A small cable chain rises from a robot's slide, arches over and follows the lifting arm. Its fixed end needs an upright that holds it and backs the first stretch of its run, at least 150 mm.

The upright is welded to a steel foot plate, 55 x 56 mm, whose upper face is the datum. The chain is 34 mm wide and 22 mm deep. Its back lies in a plane 4 mm inside the foot plate's outer edge, and it is centred on the plate's width. The chain's end link takes two M3 screws, 28.7 mm above the datum and 6 mm either side of centre, driven toward the upright. The link's floor is 2.5 mm thick.

The chain itself pulls with a few newtons, but people will catch hold of the upright: allow 100 N at its top, square to the chain's back. We build 600 a year.

People grabbing the top decide the section. A flat strip 48 mm wide and 3 mm thick, 186 mm tall, would see 18.6 N m and about 250 MPa, enough to bend soft sheet. Folding the edges forward into a channel 24 mm deep brings that down to about 22 MPa at the foot.

So it is a channel of 3.04 mm DC01, laser-cut, bent twice and welded to its foot. Inside it is 42 mm wide, which leaves the 34 mm chain 4 mm on each side, and the flanges also keep the chain from slipping sideways. The web stands directly behind the chain's back, within the foot plate.

Two M3 holes are tapped straight through the web for the end link, which saves nuts behind it. The flanges taper over the top 45 mm. The mast is painted with its foot. Left square, its laser-cut edges would cut a hand that catches hold of them, so every cut edge above the foot has a 0.3 mm break on both sides, made before painting. The edge that stands on the foot stays square for the weld.

The part in build123d (millimetres):

```python
"""Chain mast. Z points up; the foot plate's upper face is z = 573.76, its outer edge x = -145, and the middle of its width y = 0."""

import math
from functools import cache
from typing import NamedTuple
from build123d import *

RIGHT, LEFT, BACK, FRONT, UP, DOWN = (Vector(v) for v in ((1, 0, 0), (-1, 0, 0), (0, 1, 0), (0, -1, 0), (0, 0, 1), (0, 0, -1)))
CUT = Mode.SUBTRACT


class Bolts(NamedTuple):
    """A screwed joint: thread, length, the way the screws are driven, the seats of their heads, and the length that they clamp."""
    size: int
    length: int
    way: Vector
    seats: list
    grip: float
    kind: str = "Screw"


class Fold(NamedTuple):
    """Bent sheet: the axis of its bends, one face of its section (the metal lies to the left), thickness, and extent along the axis."""
    axis: str
    line: list
    t: float
    span: tuple


class Chain(NamedTuple):
    """A cable chain: link pitch, height and width, the greatest bend at a pin, and the thickness of a side plate."""
    pitch: int
    high: int
    wide: int
    bend: int
    plate: float


def both(half, middle=0):
    return (middle - half, middle + half)


PITCH = {3: 0.5, 4: 0.7, 5: 0.8, 6: 1, 8: 1.25, 10: 1.5, 12: 1.75}
THICK = 3.04
PLATE = 4.76
EDGE_BREAK = 0.3  # on cut edges that a hand meets
SLIDE_Z = (557, 569)
SLIDE_WING = (-141, -70)
LIFT_CHAIN = Chain(35, 22, 34, 35, 1.8)
CHAIN_BAR = 2.5
LIFT_RUN = ((620, -130), (1062, -10), 18)
MAST = Fold("z", [(-120, 24), (SLIDE_WING[0] - THICK, 24), (SLIDE_WING[0] - THICK, -24), (-120, -24)], THICK, (SLIDE_Z[1] + PLATE, 760))


def outline(*loops):
    """A sketch from corners (a, b) or (a, b, radius); further loops are holes."""
    faces = []
    for loop in loops:
        with BuildSketch() as sketch:
            Polygon(*[p[:2] for p in loop], align=None)
            for a, b, radius in (p for p in loop if len(p) == 3):
                fillet(sketch.vertices().sort_by_distance((a, b, 0))[0], radius)
        faces.append(sketch.sketch)
    return faces[0] - faces[1:] if faces[1:] else faces[0]


def section_plane(axis, span):
    """Sketches across x read (y, z), across y (x, z), across z (x, y)."""
    return {"x": Plane.YZ.offset(min(span)), "y": Plane.XZ.offset(-max(span)), "z": Plane.XY.offset(min(span))}[axis]


def prism(axis, sketch, span, mode=Mode.ADD):
    plane = section_plane(axis, span)
    extrude(plane * (outline(sketch) if isinstance(sketch, list) else sketch), abs(span[1] - span[0]), dir=plane.z_dir, mode=mode)


def boss(d, spots, way, length, mode=Mode.ADD):
    with Locations(*(Plane(Vector(p), z_dir=way) for p in spots)):
        Cylinder(d / 2, length, align=(Align.CENTER, Align.CENTER, Align.MIN), mode=mode)


def drill(d, spots, way, depth):
    boss(d, spots, way, depth, CUT)


def thread(size, spots, way, depth):
    """Blind tapped holes; the core hole runs on for two pitches."""
    drill(size, spots, way, depth)
    drill(round(size - PITCH[size], 1), spots, way, depth + 2 * PITCH[size])


def tap(bolts, through=0):
    mouths = [p + bolts.way * bolts.grip for p in bolts.seats]
    if through:
        drill(bolts.size, mouths, bolts.way, through)
    else:
        thread(bolts.size, mouths, bolts.way, math.ceil(bolts.length - bolts.grip + 1.6 * PITCH[bolts.size]))


def beside(line, distance):
    """The corners of a line that runs at a distance to the left of the given one."""
    corners = [Vector(p[:2]) for p in line]
    normals = [UP.cross(b - a).normalized() for a, b in zip(corners, corners[1:])]
    return [tuple(p + (m + n) * (distance / (1 + m.dot(n))))[:2] for p, m, n in zip(corners, normals[:1] + normals, normals + normals[-1:])]


def bends(fold):
    """Angle (positive to the left) and inner radius at each corner of a fold; the radius is one thickness unless the corner gives it."""
    ways = [math.degrees(math.atan2(b[1] - a[1], b[0] - a[0])) for a, b in zip(fold.line, fold.line[1:])]
    return [((b - a + 180) % 360 - 180, p[2] if len(p) == 3 else fold.t) for a, b, p in zip(ways, ways[1:], fold.line[1:])]


def folded(fold):
    far = beside(fold.line, fold.t)
    near_face = [(*p[:2], r + fold.t * (turn > 0)) for p, (turn, r) in zip(fold.line[1:], bends(fold))]
    far_face = [(*p, r + fold.t * (turn < 0)) for p, (turn, r) in zip(far[1:], bends(fold))]
    prism(fold.axis, [fold.line[0], *near_face, fold.line[-1], far[-1], *far_face[::-1], far[0]], fold.span)


def break_edges(part, t, foot):
    """Chamfers the cut edges of a sheet of thickness t, on both of its faces; those at the height of its foot stay square for the weld."""
    def square(edge):
        a, b = (face.normal_at(edge @ 0.5) for face in part.faces() if edge in face.edges())
        return a.dot(b) < 0.5

    chamfer([edge for edge in part.edges() if (edge @ 0.5).Z > foot + 0.01 and abs(edge.length - t) > 0.01 and square(edge)], EDGE_BREAK)


def end_bolts(chain, middle, way, across, length=8, sheet=0):
    """The two screws of a chain's end link; middle is the link's middle, and way points to the face that it lies on."""
    size = 3 if chain is LIFT_CHAIN else 4
    return Bolts(size, length, way, [Vector(middle) + way * (chain.high / 2 - CHAIN_BAR) + across * s for s in both(chain.wide // 5)], CHAIN_BAR + sheet, "Button screw")


MAST_CHAIN_BOLTS = end_bolts(LIFT_CHAIN, (LIFT_RUN[0][1], 0, LIFT_RUN[0][0] - LIFT_CHAIN.pitch / 2), LEFT, BACK, 6)


@cache
def make_chain_mast():
    (x1, y), (x0, _), top = MAST.line[0], MAST.line[1], MAST.span[1]
    with BuildPart() as part:
        folded(MAST)
        prism("y", [(x0 + 12, top), (x1, top - 45), (x1, top)], both(y), CUT)
        break_edges(part, MAST.t, MAST.span[0])
        tap(MAST_CHAIN_BOLTS, MAST.t)
    return part.part


result = make_chain_mast()
```
